Fifty exoskeletons a year need a clamp that fixes the middle of the wearer's waist belt to the back frame. The belt's cloth, 1 mm thick and 100 mm high, lies flat on the frame, which has two M6 threads 26 mm to the left and right of the centre; over the cloth lies 8 mm of foam with a window of 92 × 28 mm about the same centre, and the clamp must fit in that window without being felt through clothing. The belt only keeps the wearer in place and bears none of the carried load, but it gets wet with sweat and rain.

Two screws alone would pull through the cloth, so a plate spreads their grip. At 90 × 26 mm it fills the window with 1 mm to spare all round, and its corners are rounded to 6 mm so that they don't cut cloth or foam.

The thickness follows from the screws. An M6 countersink is about 3.4 mm deep, so in a 3 mm sheet it would break through and leave a sharp edge against the cloth. A 4 mm sheet takes the heads flush and keeps about 0.6 mm of straight hole under them. The plate's face then lies 4 mm below the surface of the foam, where the wearer doesn't feel it.

The load is light, and 5052 sheet resists sweat well. The outline is cut by laser, with no tool to pay for, and the two holes are drilled and countersunk in a jig. Tumbling breaks the edges, and the plate is anodised black.

CAD program (CadQuery, mm):

```python
"""Belt plate. It clamps the belt's cloth to the frame, and lies sunk in a window of the foam"""

import cadquery as cq

BELT_SCREWS = [(-26, 0), (26, 0)]
BELT_PLATE = (90, 26, 4)
CLEAR = {2: 2.4, 2.5: 2.9, 3: 3.4, 4: 4.5, 5: 5.5, 6: 6.6, 10: 11}


def countersunk(plate, points, d):
    """Holes for ISO 10642 heads."""
    return plate.faces(">Z").workplane().pushPoints(points).cskHole(CLEAR[d], 2.24 * d, 90)


length, width, thick = BELT_PLATE
part = (
    cq.Workplane("XY")
    .box(length, width, thick, centered=(True, True, False))
    .edges("|Z")
    .fillet(6)
)

result = countersunk(part, BELT_SCREWS, 6)
```
